A research car has four screw-down feet that steady it when parked. Each foot hangs from a short arm at the outer end of a frame outrigger. This note is about that arm; 40 are needed a year.

Measure outward from the arm's inner end and down from its top face.
- Inner end: a flat steel cap, 50.8 mm square, its top level with the arm's.
- At 35 mm: an upright threaded boss, 23.8 mm round and 63 mm long, starting at the top face. The foot's stem runs in it.
- At 80 mm: an M6 screw comes down through the deck, which lies on the arm.
- At 112 mm: the inside of the deck's folded edge.

When the car drives, the foot is screwed up round the boss, and its rim stops 26 mm below the top face. Nothing of the arm may be lower there. Inside the rim, the foot's 28 mm bore goes round the boss. Worst load: a person of 1 kN stepping on the arm's outer end with the foot raised.

The raised foot leaves 26 mm of depth, so I take rectangular steel tube 50.8 x 25.4 mm with a 2 mm wall. It is as wide as the cap and clears the foot's rim by 0.6 mm. A full 50.8 mm depth would keep the foot 25 mm lower.

At 100 mm long it stops 12 mm short of the deck's edge. A load of 1 kN at its end gives 100 N m at the cap, or 42 MPa on a section modulus of 2,390 mm³. At the boss hole the moment is 65 N m on about 1,360 mm³, or 48 MPa. S235 yields at 235.

The 24 mm hole goes through both walls, so that the boss can be welded above and below and the stem's side forces do not bend one thin wall. The deck screw gets a rivet nut in a 9 mm hole through the top. The tube is sawn and drilled in a jig, then welded and powder coated with the frame. The weld under the arm gets a leg of 2 mm at most, so that it goes into the foot's bore, and the welds on top are ground flush before coating, for the deck lies there.

The model, in build123d:

```python
"""Stand arm. z runs outward and y up: the inner end is at z = 500, the top face at y = 12.7."""

from functools import cache
from build123d import *

Y = Vector(0, 1, 0)
Z = Vector(0, 0, 1)
CUT = Mode.SUBTRACT
RIVET_HOLE, RIVET_SINK = 9, 10
SPINE = 50.8
RIGGER = SPINE
RIGGER_TO = 600
DECK_SCREW_Y = (172, 580)
STAND_Y = 535
STAND_ARM_H = 25.4
STAND_ARM_WALL = 2
STAND_ARM_FROM = 500


def outline(points, plane=Plane.XY):
    """A closed sketch through points (u, v) or (u, v, corner radius)."""
    with BuildSketch(plane) as sketch:
        with BuildLine():
            Polyline([p[:2] for p in points], close=True)
        make_face()
        for u, v, radius in (p for p in points if len(p) == 3):
            fillet(sketch.vertices().sort_by_distance((u, v, 0))[0], radius)
    return sketch.sketch


def block(length, width, z0, z1, spots=((0, 0),), r=0, mode=Mode.ADD):
    with BuildSketch(Plane.XY.offset(z0)) as sketch:
        with Locations(list(spots)):
            RectangleRounded(length, width, r) if r else Rectangle(length, width)
    extrude(sketch.sketch, z1 - z0, dir=Z, mode=mode)


def holes(spots, way, d, depth, **more):
    return [{"at": tuple(spot), "along": tuple(way), "d": d, "depth": depth, **more} for spot in spots]


def rivet_holes(spots, way):
    return holes(spots, way, RIVET_HOLE, 6, countersink=RIVET_SINK)


def drill(table):
    """Cuts a table of holes, each with its drill point, thread and countersink."""
    tools = []
    for h in table:
        core, depth = h.get("ream", h["d"]) / 2, h["depth"]
        wall = h["tap"] / 2 if "tap" in h else core
        sink = h["countersink"] / 2 - wall if "countersink" in h else 0
        mouth = [(wall + sink, 0), (wall, sink)] if sink else [(wall, 0)]
        thread = [(wall, h["tap_depth"]), (core, h["tap_depth"])] if "tap" in h else []
        shape = outline([(0, 0), *mouth, *thread, (core, depth), (0, depth + 0.6 * core)], Plane.XZ)
        tools.append(Plane(h["at"], z_dir=h["along"]).location * revolve(shape, Axis.Z, mode=Mode.PRIVATE))
    add(tools, mode=CUT)


STAND_ARM_HOLES = holes([(0, STAND_ARM_H / 2, STAND_Y)], -Y, 24, STAND_ARM_H + 2) + rivet_holes([(0, STAND_ARM_H / 2, DECK_SCREW_Y[1])], -Y)


@cache
def make_stand_arm():
    with BuildPart() as arm:
        block(RIGGER, STAND_ARM_H, STAND_ARM_FROM, RIGGER_TO, r=STAND_ARM_WALL + 0.5)
        block(RIGGER - 2 * STAND_ARM_WALL, STAND_ARM_H - 2 * STAND_ARM_WALL, STAND_ARM_FROM, RIGGER_TO, r=0.5, mode=CUT)
        drill(STAND_ARM_HOLES)
    return arm.part


result = make_stand_arm()
```
